- Sits between a strain wave gear and its motor; holds the motor shaft's front bearing and keeps gear grease out of the motor.
- Datum: rear face of the gear's fixed brim.
- Gear: brim 90 mm outside, 70 mm bore, twelve M3 screws on an 83 mm circle passing through to the housing. Ahead of the brim its flexing sleeve is 49 mm inside, free up to 16 mm ahead. A thin diaphragm, which flexes too, joins sleeve and brim; its rear face is 2.5 mm ahead.
- Housing: 90 mm bore, with a land 4 mm behind the datum.
- Bearing 35 x 44 x 5, from 5.5 to 0.5 ahead. It takes 107 N of thrust either way and may not shift.
- Shaft seal 35 x 45 x 4, from 12.5 to 8.5 ahead, to be changed with the bearing in place.
- The shaft behind the bearing is 37.5 mm across.
- Motor windings, 64 mm outside, start 2 mm behind.
- Yearly need: 1,500.

Bearing and seal both lie ahead of the brim's rear face, so the adapter is a flat rim with a nose reaching 13 mm into the gear. The nose is 47.6 outside: 0.7 mm clear of the flexing sleeve, with 1.3 mm of wall round the seal.

The bearing goes in from the front against a shoulder with a 42 mm bore, which takes rearward thrust and clears the shaft. A snap ring in a 45.2 mm groove takes the forward thrust. The seat is 44.02, for bonding, so the bearing can't shuttle in the snap ring's play. The seal's bore is larger and lies in front, so the seal comes out alone.

A 66 mm recess in the back leaves 1 mm round and ahead of the windings, over a 2.5 mm web. The web's front stays 1 mm clear of the gear's diaphragm. The rim is 4 mm thick, with a groove for a 74 x 1 O-ring inside the screw circle.

It is turned from 6061, with rim, seal seat and bearing seat in one chucking so that they run true.

The part in FreeCAD (millimetres):

```python
"""Gear adapter.

A station (..._AT) is a depth behind the module's output face; the brief's datum is ADAPTER_AT, 35 mm behind that face.
The solid's z = 0 is the nose's front end, 13 mm ahead of the datum, and z points to the rear.
"""

import math
import FreeCAD as App
import Part
from FreeCAD import Vector

EDGE = 0.3
LEAD_IN = 0.5
PILOT_PLAY = 0.03
CLEARANCE = {2: 2.4, 2.5: 2.9, 3: 3.4}
GEAR_D = 90
RING_AT = 16
RING_SCREWS, RING_CIRCLE, RING_ANGLE = 12, 83, 11.25
RING_W = 16
BRIM_T = 3
BRIM_BORE = 70
BRIM_AT = RING_AT + RING_W
ADAPTER_AT, ADAPTER_T = BRIM_AT + BRIM_T, 4
ADAPTER_NOSE_D, ADAPTER_NOSE_AT, ADAPTER_SHOULDER_D = 47.6, 22, 42
ADAPTER_WEB_AT, ADAPTER_WEB_T, ADAPTER_RECESS_D = 33.5, 2.5, 66
SHAFT_SEAL, SHAFT_SEAL_AT = (35, 45, 4), 22.5  # goes in last and from the front, so it is changed with the bearing in place
FRONT_BEARING, FRONT_BEARING_AT = (35, 44, 5), 29.5  # 6707: bore, outside, width
BORE_RING = (40.6, 45.2, 1.5)
SNAP_GROOVE_W = 1.6
SNAP_GROOVE_AT = FRONT_BEARING_AT - SNAP_GROOVE_W
GEAR_ORING, FACE_GROOVE = (74, 1), (1.6, 0.75)  # bore, cord; width and depth for a 1 mm cord
LAND_AT = ADAPTER_AT + ADAPTER_T


def polar(r, angle):
    return (r * math.cos(math.radians(angle)), r * math.sin(math.radians(angle)))


FRONT_SEAT_D = FRONT_BEARING[1] + 0.02
SHOULDER_AT = FRONT_BEARING_AT + FRONT_BEARING[2]
SHAFT_SEAL_END = SHAFT_SEAL_AT + SHAFT_SEAL[2]
ADAPTER = [
    (SHAFT_SEAL[1], ADAPTER_NOSE_AT, LEAD_IN), (ADAPTER_NOSE_D, ADAPTER_NOSE_AT, EDGE), (ADAPTER_NOSE_D, ADAPTER_WEB_AT),
    (BRIM_BORE - 0.2, ADAPTER_WEB_AT, LEAD_IN), (BRIM_BORE - 0.2, ADAPTER_AT), (GEAR_D - PILOT_PLAY, ADAPTER_AT, EDGE),
    (GEAR_D - PILOT_PLAY, LAND_AT, LEAD_IN), (ADAPTER_RECESS_D, LAND_AT, EDGE), (ADAPTER_RECESS_D, ADAPTER_WEB_AT + ADAPTER_WEB_T),
    (ADAPTER_SHOULDER_D, ADAPTER_WEB_AT + ADAPTER_WEB_T), (ADAPTER_SHOULDER_D, SHOULDER_AT), (FRONT_SEAT_D, SHOULDER_AT),
    (FRONT_SEAT_D, SHAFT_SEAL_END, 0.2), (SHAFT_SEAL[1], SHAFT_SEAL_END)]


def front_of(section):
    """The station of a turned piece's front end, which is its own z = 0."""
    return min(corner[1] for corner in section)


def corners(section, origin=None):
    """A half section as (radius, z) points, with its chamfers cut."""
    origin = front_of(section) if origin is None else origin
    spots = [(c[0] / 2, c[1] - origin) for c in section]
    points = []
    for k, spot in enumerate(spots):
        if len(section[k]) == 2:
            points.append(spot)
            continue
        for other in (spots[k - 1], spots[(k + 1) % len(spots)]):
            share = section[k][2] / math.dist(spot, other)
            points.append(tuple(a + (b - a) * share for a, b in zip(spot, other)))
    return points


def half_section(section, origin=None):
    points = [Vector(r, 0, z) for r, z in corners(section, origin)]
    return Part.Face(Part.makePolygon(points + points[:1]))


def ring_section(bore, outside, width, edge=0, z=0):
    broken = (edge,) if edge else ()
    return half_section([(bore, z, *broken), (outside, z, *broken), (outside, z + width, *broken), (bore, z + width, *broken)], 0)


def face_groove(oring, z):
    width, depth = FACE_GROOVE
    return ring_section(sum(oring) - width, sum(oring) + width, depth, z=z)


def circle_of(diameter, count, start=0):
    return [polar(diameter / 2, start + k * 360 / count) for k in range(count)]


def turned(face):
    return face.revolve(Vector(0, 0, 0), Vector(0, 0, 1), 360)


RING_SPOTS = circle_of(RING_CIRCLE, RING_SCREWS, RING_ANGLE)

adapter = turned(half_section(ADAPTER))
adapter = adapter.cut(turned(face_groove(GEAR_ORING, ADAPTER_AT - ADAPTER_NOSE_AT)))
adapter = adapter.cut(turned(ring_section(*BORE_RING[:2], SNAP_GROOVE_W, z=SNAP_GROOVE_AT - ADAPTER_NOSE_AT)))
for x, y in RING_SPOTS:
    adapter = adapter.cut(Part.makeCylinder(CLEARANCE[3] / 2, LAND_AT - ADAPTER_NOSE_AT + 2, Vector(x, y, -1)))

result = adapter
Part.show(result)
```
